A lithium pouch cell of 9.5 g has to stay put on the flat floor of a plastic tray inside a hand-sized desk gadget, which may be knocked off a desk. The cell is 25 mm wide, and its long edges are rounded at 1.5 mm. Its full-thickness body is 25 mm long, and the tray leaves 0.3 mm at each side. The repair bench must be able to peel the cell out. The cell may reach 45 °C while charging. Yearly need: 45,000.

Rounded edges leave a flat 22 mm wide under the cell, so the pad is 22 mm wide and all of it can stick. I make it square: it then fits either way round and stays 1.5 mm inside both ends of the 25 mm body.

Double-sided foam tape, 0.5 mm thick, needs no clip pressing on the pouch, and it gives under small bumps in the foil. It can be peeled or cut through at repair. Cut it with a thread thin enough for the 0.3 mm gap beside the cell, never with a blade: a pierced lithium pouch can catch fire. The pads are die-cut on their liner with 2 mm corner radii.

CAD program (CadQuery, mm):

```python
"""Cell pad. Double-sided foam tape"""

import cadquery as cq

PAD_W, PAD_T = 22, 0.5

result = (
    cq.Workplane("XY")
    .rect(PAD_W, PAD_W)
    .extrude(PAD_T)
    .edges("|Z")
    .fillet(2)
)
```
